The rear end of a robot's shoulder drive needs a cover that keeps its moving cable out of reach.

Datum: the shoulder axis at the rear face of its mounting plate; x toward the torso, y rearward, z up, mm.
- The drive is 85 across and ends at y 72; its plugs reach y 84.
- A cable loop that twists with the joint stays within about 50 of the axis and reaches y 104.
- The cable comes out of the plate by a 16 mm hole at (156, 0) in x and z, and must enter from that side.
- M4 threads in the plate: (72, ±40).
- The shoulder shell leaves room up to z 57 and x 143.
- Screws must be reached from behind. No outside load; indoors; 200 pieces a year.

The cable loop sets the depth. The cover is 108 mm deep with a 2.5 mm wall, so its inner face lies 2 mm behind the loop at its furthest. It is 112 mm high, 1 mm under the shoulder shell, and reaches from x −56 to 140.

Only the drive needs the full depth. On the torso side the cover is 20 mm deep and then slants back to the tail. A notch 20 mm high and 16 mm deep in that shallow side lets the cable in straight from its hole.

Two hollow pillars run from the back wall to the plate. The M4 screws sit deep inside them and clamp 5 mm of resin, so short screws do and a long key reaches them from behind. The part is printed in resin, which forms the long pillars without tooling, then sanded and painted. Rear edges are rounded to 14 mm at top and bottom; the upright ones have 16 mm on the outer side, 40 mm where the slant meets the tail and none where it begins.

The model, in CadQuery:

```python
"""Shoulder cover, in the robot's coordinates: the brief's datum lies at (-262, 106.7, 1016), and the axes point the same ways."""

import cadquery as cq

ARM_X, ARM_Z = -262, 1016  # the shoulder axis
SWING_Y = -20  # the arm's next joint, from which SHOULDER_FACE is measured
WALL = 2.5
PLATE = 12.7
Z_MOUNT = -47
Z_CAP = -132
SHOULDER_FACE = 67
SHOULDER_HALF = 56
SHOULDER_STEP_X = -122


def block(x0, x1, y0, y1, z0, z1):
    return cq.Workplane(origin=(x0, y0, z0)).box(x1 - x0, y1 - y0, z1 - z0, centered=False)


CLEARANCE = {3: 3.4, 4: 4.5, 5: 5.5, 6: 6.6, 10: 11}
COUNTERBORE = {3: 6, 4: 8, 5: 9.5, 6: 11}

SHOULDER_Y = SWING_Y + SHOULDER_FACE - Z_MOUNT  # front of the shoulder plate
SHOULDER_BACK = SHOULDER_Y + PLATE
SHOULDER_COVER_PATTERN = [(ARM_X + 72, ARM_Z + side * 40) for side in (-1, 1)]


def cover_boss(points, y, length, m=4, grip=5):
    """Hollow pillars that bear on the frame at these points; the screws go down them."""

    def rods(d, start):
        return cq.Workplane("XZ", origin=(0, y + start, 0)).pushPoints(points).circle(d / 2).extrude(start - length)

    return rods(13, 0), rods(CLEARANCE[m], 0).union(rods(COUNTERBORE[m], grip))


SHOULDER_COVER_BOSSES, SHOULDER_COVER_SCREWS = cover_boss(SHOULDER_COVER_PATTERN, SHOULDER_BACK, 110)


def make_shoulder_cover():
    """Covers the shoulder drive's tail, its plugs and the loop that takes up the twist, and leads the cable to the torso"""
    tail = SWING_Y + SHOULDER_FACE - Z_CAP + 36
    plan = [
        (ARM_X - SHOULDER_HALF, SHOULDER_Y),
        (SHOULDER_STEP_X, SHOULDER_Y),
        (SHOULDER_STEP_X, SHOULDER_BACK + 20),
        (ARM_X + 66, tail),
        (ARM_X - SHOULDER_HALF, tail),
    ]

    def body(wall):
        profile = cq.Workplane(origin=(0, 0, ARM_Z - SHOULDER_HALF + wall)).polyline(plan).close()
        if wall:
            profile = profile.offset2D(-wall)
        solid = profile.extrude(2 * (SHOULDER_HALF - wall))
        for corner, radius in ((plan[3], 40), (plan[4], 16)):
            nearest = cq.selectors.NearestToPointSelector((*corner, ARM_Z))
            solid = solid.edges("|Z").edges(nearest).fillet(radius - wall)
        return (
            solid.edges()
            .filter(lambda e: abs(e.tangentAt(0.5).z) < 0.1 and e.Center().y > SHOULDER_BACK + 15)
            .fillet(14 - wall)
        )

    return (
        body(0)
        .cut(body(WALL))
        .union(SHOULDER_COVER_BOSSES.intersect(body(WALL / 2)))
        .cut(block(-400, 0, 0, SHOULDER_BACK, 900, 1100))
        .cut(block(SHOULDER_STEP_X - 5, 0, 0, SHOULDER_BACK + 16, ARM_Z - 10, ARM_Z + 10))
        .cut(SHOULDER_COVER_SCREWS)
    )


result = make_shoulder_cover()
```
